Rear end piece of a 70 mm square servo motor: it holds the rear bearing, encoder and connectors. Datum is its front joint face and the shaft axis; depths run rearward, angles anticlockwise from the right-hand horizontal, seen from the front.

- Stator housing: bore 62 mm; M4 bolts reach 8.4 mm deep at 60, 150, 240 and 330 degrees on a 70 mm circle; a dowel, 4 mm wide and 4 mm long, at 120 degrees.
- Bearing 10 x 26 x 8, front at 5 mm, 53 N. It slides but must not creep round; a 1.4 mm spring sits behind it.
- Encoder: two M3 feet at 20 mm depth, 45 and 225 degrees, 54 mm circle.
- Two connectors, 25 mm square, centred 14.4 mm either side at 14 mm depth, seat 34.7 mm above the axis; M2.5 screws 19.8 mm apart.
- Winding leads at radius 20.5 mm, 68 to 135 degrees; one M3 earth screw.
- Cover at 32 mm; M3 screws at (±20, 30) and (±30, -21).

10,000 a year, up to 97 °C.

So many seats on one piece call for a die casting, here A380, machined only where something fits. The outer walls are about 3.5 mm at the rim, and the front wall carries a 33 mm hub for the bearing.

The 61.96 mm spigot and the 26.02 mm bearing seat are turned in one chucking, so the rotor stays central in the stator. The seat ends 14.4 mm deep: 5 mm in front, 8 mm of bearing and 1.4 mm for the spring. A groove of 27.7 mm in it takes an O-ring of 1 mm cord, squeezed by 15 %, which lets the bearing slide but resists creep.

Two posts for the encoder stand on arms from the hub, faced at 20 mm. The top is milled flat at 34.7 mm for both connectors, with two 9 mm holes for their leads. A curved window and a round one pass the winding's leads. The earth screw has a bare, milled seat. The M4 threads are 9.6 mm deep, which leaves 1.2 mm past the bolts.

The model, in CadQuery:

```python
"""Rear housing.

z = 0 is the front joint face, on the shaft axis; z points forward, so depths are negative, and y is up.
Names that end in _X count along the motor from its mounting face, also forward.
"""

import math
import cadquery as cq

SIDE = 70
CORNER = 8
FLANGE_T = 9
HOUSING_L = 82
REAR_L = 32
HOUSING_X = -FLANGE_T - HOUSING_L  # joint of the stator housing and the rear housing
LEAD_IN = 0.5
STOCK = 0.6  # on machined faces
OUTER_DRAFT = 0.6
INNER_DRAFT = 2
LONG_BOSS_DRAFT = 1.4
CAST_FILLET = 1
SPIGOT_L = 3
SPIGOT_PLAY = 0.04
RIB_T = 2.5
TIE_D = 4
TIE_CIRCLE = 70
TIE_ANGLE = 60
TIE_THREAD = 9.6
DOWEL_D = 4
DOWEL_ANGLE = 120
DOWEL_DEPTH = 4.5
DOWEL_PLAY = 0.2
STATOR_D = 62
REAR_WALL = 3.5
REAR_INNER_CORNER = 4.5
PAD_HEIGHT = 34.7  # the milled top, above the axis
PAD_W = 54
REAR_HUB_D = 33
REAR_SPIGOT_WALL = (2, 1)  # at its root and at its end, where it keeps clear of the circuit board that joins the winding's coils
ENCODER_SEAT = -20
HUB_BORE = 21
CLAMP_CIRCLE = 54  # posts for the feet of the encoder's spring plate
CLAMP_ANGLES = (45, 225)
BOSS_R = 3.4
TIE_BOSS_END = -14.5
PAD_RIB_R = 2.6
PAD_RIB_END = -28
PAD_RIB_Y = 29
EARTH_AT = (-27, -8)
EARTH_SEAT = -24
WINDOW_R = 20.5  # lead windows in the front wall
WINDOW_W = 5.6
LEAD_HOLE_D = 9
LEAD_HOLE_AT = (11.5, -16.5)
M3_THREAD = 6.5
COVER_SCREWS = [(-20, 30), (20, 30), (30, -21), (-30, -21)]
COVER_THREAD = 9
COVER_BOSS_R = 3.8
REAR_BEARING = (10, 26, 8)  # 6000
REAR_BEARING_X = -96  # its front face
SEAT_PLAY = 0.02  # lets the bearing's outer ring slide
CREEP_GROOVE = (27.7, 1.3)  # for an O-ring, squeezed 15 %, that keeps the rear outer ring from turning
WAVE = dict(outer=25.6, inner=21.4, t=0.4, high=1.4)  # as fitted; 2.2 high when free
REAR_SEAT_END = REAR_BEARING_X - REAR_BEARING[2] - WAVE["high"] - HOUSING_X
CREEP_RING_X = REAR_BEARING_X - REAR_BEARING[2] / 2
PHASE_ANGLES = (90, 105, 135)  # W, V, U: U-V-W turns the shaft clockwise, seen from its end (IEC 60034-8)
SWITCH_ANGLE = 68
CONNECTOR_X = -105
CONNECTOR_Y = 14.4
BASE_PITCH = 19.8
BASE_THREAD = 5.9
TAP_DRILL = {2.5: 2.05, 3: 2.5, 4: 3.3}
PITCH = {2: 0.4, 2.5: 0.45, 3: 0.5, 4: 0.7}


def tan(angle):
    return math.tan(math.radians(angle))


def polar(radius, angle):
    return radius * math.cos(math.radians(angle)), radius * math.sin(math.radians(angle))


TIE_SPOTS = [polar(TIE_CIRCLE / 2, TIE_ANGLE + 90 * k) for k in range(4)]
DOWEL_SPOT = polar(TIE_CIRCLE / 2, DOWEL_ANGLE)
CLAMP_SPOTS = [polar(CLAMP_CIRCLE / 2, a) for a in CLAMP_ANGLES]
BASE_SPOTS = [(i * BASE_PITCH / 2, j * BASE_PITCH / 2) for i in (-1, 1) for j in (-1, 1)]
PAD_SPOTS = [(side * CONNECTOR_Y + a, CONNECTOR_X - HOUSING_X + b) for side in (-1, 1) for a, b in BASE_SPOTS]  # x and z on the rear housing
LEAD_SPOTS = [(side * LEAD_HOLE_AT[0], LEAD_HOLE_AT[1]) for side in (-1, 1)]
SWITCH_SPOT = polar(WINDOW_R, SWITCH_ANGLE)


def half_section(points):
    """A closed outline of (radius, height) points, to be revolved."""
    return cq.Workplane("XZ").polyline(points).close()


def drill_depth(d, thread):
    """Full-diameter depth of the tap drill under a blind thread."""
    return thread + 1.6 * PITCH[d]


def blind_hole(d, depth):
    """A drilled hole with its point, from z = 0 downward."""
    return half_section([(0, 0), (0, -depth - d / 2 / tan(59)), (d / 2, -depth), (d / 2, 0)]).revolve()


def tapped_hole(d, thread):
    drill = blind_hole(TAP_DRILL[d], drill_depth(d, thread))
    return drill.union(cq.Workplane("XY").circle(d / 2).extrude(-thread))


def cut_at(body, tool, spots):
    """Cut the tool from the body at each (x, y, z)."""
    for spot in spots:
        body = body.cut(tool.translate(spot))
    return body


def wall_boss(spot, radius, floor, top, draft=INNER_DRAFT):
    """A boss that runs out into the nearest side wall, drafted, from the floor of a casting; the radius is that of its top."""
    way = (0 if spot[0] > 0 else 180) if abs(spot[0]) > abs(spot[1]) else (90 if spot[1] > 0 else 270)
    dx, dy = polar(CORNER / 2, way)
    root = radius + abs(top - floor) * tan(draft)
    return (
        cq.Workplane("XY", origin=(spot[0] + dx, spot[1] + dy, floor))
        .slot2D(CORNER + 2 * root, 2 * root, way)
        .extrude(top - floor, taper=draft)
    )


def hub_section(grown, corner):
    """The bearing hub, with two arms and posts for the encoder; the arms lie along x."""
    return (
        cq.Sketch()
        .circle(REAR_HUB_D / 2 + grown)
        .rect(CLAMP_CIRCLE, RIB_T + 2 * grown)
        .push([(-CLAMP_CIRCLE / 2, 0), (CLAMP_CIRCLE / 2, 0)])
        .circle(BOSS_R + grown)
        .reset()
        .clean()
        .vertices(cq.selectors.BoxSelector((-CLAMP_CIRCLE / 2, -BOSS_R, -1), (CLAMP_CIRCLE / 2, BOSS_R, 1)))
        .fillet(corner)
    )


def phase_window(width, z):
    """Outline of the curved window for the phase leads."""
    first, last = PHASE_ANGLES[0], PHASE_ANGLES[-1]
    middle = (first + last) / 2
    inner, outer = WINDOW_R - width / 2, WINDOW_R + width / 2
    return (
        cq.Workplane("XY", origin=(0, 0, z))
        .moveTo(*polar(outer, first))
        .threePointArc(polar(outer, middle), polar(outer, last))
        .tangentArcPoint(polar(inner, last), relative=False)
        .threePointArc(polar(inner, middle), polar(inner, first))
        .tangentArcPoint(polar(outer, first), relative=False)
        .close()
        .val()
    )


def lead_windows(width, floor):
    """Where the phase leads and the thermal switch's leads pass the rear housing's front wall."""
    draft = 2 * INNER_DRAFT
    end_width = width - 2 * abs(floor) * tan(draft)
    phases = cq.Solid.makeLoft([phase_window(width, 0), phase_window(end_width, floor)], True)
    switch = cq.Workplane("XY").moveTo(*SWITCH_SPOT).circle(width / 2).extrude(floor, taper=draft)
    return switch.union(cq.Workplane(obj=phases))


def spigot_inside(z):
    """Radius of the cone within the rear housing's spigot."""
    root, end = REAR_SPIGOT_WALL
    return STATOR_D / 2 - root + (root - end) * z / SPIGOT_L


def rear_housing_casting():
    rim, floor, seat = -REAR_L - STOCK, -REAR_WALL, ENCODER_SEAT - STOCK
    inside = SIDE - 2 * REAR_WALL
    room = (
        cq.Workplane("XY", origin=(0, 0, rim))
        .placeSketch(cq.Sketch().rect(inside, inside).vertices().fillet(REAR_INNER_CORNER))
        .extrude(floor - rim, taper=INNER_DRAFT)
        .faces(">Z")
        .edges()
        .fillet(CAST_FILLET)
    )
    for spot in COVER_SCREWS:
        room = room.cut(wall_boss(spot, COVER_BOSS_R, floor, rim, LONG_BOSS_DRAFT))
    for spot in [*TIE_SPOTS, DOWEL_SPOT]:
        room = room.cut(wall_boss(spot, BOSS_R, floor, TIE_BOSS_END))
    for x in sorted({x for x, _ in PAD_SPOTS}):
        room = room.cut(wall_boss((x, PAD_RIB_Y), PAD_RIB_R, floor, PAD_RIB_END))
    room = room.cut(wall_boss(EARTH_AT, BOSS_R - CAST_FILLET / 2, floor, EARTH_SEAT - STOCK))

    grown = (floor - seat) * tan(INNER_DRAFT)
    hub = (
        cq.Workplane("XY", origin=(0, 0, floor))
        .placeSketch(
            hub_section(grown, CAST_FILLET),
            hub_section(0, CAST_FILLET + grown).moved(cq.Location((0, 0, seat - floor))),
        )
        .loft(ruled=True)
        .rotate((0, 0, 0), (0, 0, 1), CLAMP_ANGLES[0])
    )
    room = room.cut(hub)
    hub_root = room.faces(">Z").val().innerWires()[0].Edges()
    room = room.newObject(hub_root).fillet(CAST_FILLET / 2)

    pad_top = PAD_HEIGHT + 1.5 * STOCK  # stock under the connectors
    outline = (
        cq.Sketch()
        .rect(SIDE, SIDE)
        .vertices()
        .fillet(CORNER)
        .reset()
        .push([(0, pad_top / 2)])
        .rect(PAD_W, pad_top)
        .reset()
        .clean()
    )
    casting = cq.Workplane("XY", origin=(0, 0, rim)).placeSketch(outline).extrude(STOCK - rim, taper=OUTER_DRAFT)
    casting = casting.union(
        cq.Workplane("XY", origin=(0, 0, STOCK)).circle(STATOR_D / 2 + STOCK).extrude(SPIGOT_L, taper=2 * INNER_DRAFT)
    )
    top = SPIGOT_L + STOCK
    casting = (
        casting.cut(half_section([(0, 0), (spigot_inside(0), 0), (spigot_inside(top), top), (0, top)]).revolve())
        .edges(cq.selectors.NearestToPointSelector((0, 0, 0)))
        .fillet(CAST_FILLET / 2)
    )
    return casting.cut(room).cut(lead_windows(WINDOW_W, floor))


spigot, seat = (STATOR_D - SPIGOT_PLAY) / 2, (REAR_BEARING[1] + SEAT_PLAY) / 2
hollow = spigot_inside(0) - CAST_FILLET
turned = half_section([  # all that the lathe leaves
    (SIDE, 0), (spigot, 0), (spigot, SPIGOT_L - LEAD_IN), (spigot - LEAD_IN, SPIGOT_L), (hollow, SPIGOT_L), (hollow, 0), (seat + LEAD_IN, 0), (seat, -LEAD_IN),
    (seat, REAR_SEAT_END), (HUB_BORE / 2, REAR_SEAT_END), (HUB_BORE / 2, -REAR_L), (SIDE, -REAR_L)]).revolve()
housing = rear_housing_casting().intersect(turned)
housing = housing.cut(
    cq.Workplane("XY", origin=(0, 0, CREEP_RING_X - HOUSING_X - CREEP_GROOVE[1] / 2))
    .circle(CREEP_GROOVE[0] / 2)
    .extrude(CREEP_GROOVE[1])
)
housing = housing.cut(
    cq.Workplane("XY").box(SIDE, CORNER, 2 * SIDE, centered=(True, False, True)).translate((0, PAD_HEIGHT, 0))
)
housing = housing.cut(
    cq.Workplane("XY", origin=(0, 0, ENCODER_SEAT))
    .circle(CLAMP_CIRCLE / 2 - BOSS_R)
    .extrude(-2 * STOCK)
    .union(
        cq.Workplane("XY", origin=(0, 0, ENCODER_SEAT))
        .pushPoints(CLAMP_SPOTS)
        .circle(BOSS_R + CAST_FILLET)
        .extrude(-2 * STOCK)
    )
)
housing = housing.cut(
    cq.Workplane("XY", origin=(*EARTH_AT, EARTH_SEAT)).circle(BOSS_R + STOCK).extrude(-2 * STOCK)  # bare spot face for the earth terminal
)

housing = cut_at(housing, tapped_hole(TIE_D, TIE_THREAD), [(x, y, 0) for x, y in TIE_SPOTS])
housing = cut_at(housing, blind_hole(DOWEL_D + DOWEL_PLAY, DOWEL_DEPTH), [(*DOWEL_SPOT, 0)])

cover_hole = tapped_hole(3, COVER_THREAD).rotate((0, 0, 0), (1, 0, 0), 180)
housing = cut_at(housing, cover_hole, [(x, y, -REAR_L) for x, y in COVER_SCREWS])
m3_hole = tapped_hole(3, M3_THREAD).rotate((0, 0, 0), (1, 0, 0), 180)
housing = cut_at(housing, m3_hole, [*[(x, y, ENCODER_SEAT) for x, y in CLAMP_SPOTS], (*EARTH_AT, EARTH_SEAT)])
base_hole = tapped_hole(2.5, BASE_THREAD).rotate((0, 0, 0), (1, 0, 0), -90)
housing = cut_at(housing, base_hole, [(x, PAD_HEIGHT, z) for x, z in PAD_SPOTS])

housing = (
    housing.copyWorkplane(cq.Workplane("ZX", origin=(0, PAD_HEIGHT, 0)))
    .pushPoints([(z, x) for x, z in LEAD_SPOTS])
    .cskHole(LEAD_HOLE_D, LEAD_HOLE_D + 2 * LEAD_IN, 90, LEAD_HOLE_D + CAST_FILLET)
)

result = housing
```
